- Yearly need: 30.
- Shields the firing selector on a fire vehicle's turntable from rain, thrown powder and knocks. It comes off for service.
- Datum: midway between two fixing posts, on the platform; y runs from post to post.
- Posts: at y = ±255 mm, with heads 157 mm up and M8 threads.
- Selector: 130 mm high, x ±100, y −105 to 195; its foot reaches y = 230.
- Cable grommet in the platform: 78 mm across, at x = −73, y = 236. It must lie under cover.
- A bolt with a 44 mm washer stands at x = 36, y = −251, also under cover.
- Another bolt's washer starts at x = 124 and must stay outside.

The neighbours leave a narrow band for the walls. Inside, the grommet reaches x = −112 and y = 275, and the covered washer y = −273. Outside, a washer starts at x = 124. A box of 240 by 560 in 3 mm sheet has its inner faces at 117 and 277 and its outer face at 120, so it clears them all.

At 160 mm high the top rests on the posts and the rim comes down to the platform. The cables arrive from below, and the walls need no cut-outs.

I fold it from one laser-cut blank of DC01, which bends easily to a 3 mm inside radius. The walls stop short of each other at the corners. These narrow slits are acceptable, as the hood sheds rain and need not be watertight.

Two 9 mm holes in the top take the screws. It weighs about 9 kg, so one person can lift it off.

The part in CadQuery (millimetres):

```python
"""Hood. Covers the selector; drawn open side up."""

import cadquery as cq

HOOD = (240, 560, 160)
HOOD_T = 3
METRIC = {4: (0.7, 4.5, 7, 2.8, 3.2), 8: (1.25, 9, 13, 5.3, 6.8), 10: (1.5, 11, 16, 6.4, 8.4), 12: (1.75, 13.5, 18, 7.5, 10.8),
          16: (2, 17.5, 24, 10, 14.8), 20: (2.5, 22, 30, 12.5, 18), 24: (3, 26, 36, 15, 21.5)}


def pair(offset):
    return -offset, offset


HOOD_POSTS = [(0, y) for y in pair(HOOD[1] / 2 - 25)]


def folded(wide, long, high, thickness):
    """A sheet folded up along both sides, running along Y; the bends' inside radius is the thickness."""
    inside = (
        cq.Workplane("XY", origin=(0, 0, thickness))
        .box(wide - 2 * thickness, long, high, centered=(True, True, False))
        .edges("|Y and <Z")
        .fillet(thickness)
    )
    return (
        cq.Workplane("XY")
        .box(wide, long, high, centered=(True, True, False))
        .edges("|Y and <Z")
        .fillet(2 * thickness)
        .cut(inside)
    )


def tray(size, thickness):
    """An open box folded from one blank, its floor on z = 0."""
    gap = 2 * (2 * thickness + 1)
    sides = folded(size[0], size[1] - gap, size[2], thickness)
    ends = folded(size[1], size[0] - gap, size[2], thickness).rotate((0, 0, 0), (0, 0, 1), 90)
    return sides.union(ends)


hood = (
    tray(HOOD, HOOD_T)
    .faces("<Z")
    .workplane(origin=(0, 0, 0))
    .pushPoints(HOOD_POSTS)
    .hole(METRIC[8][1])
)

result = hood
```
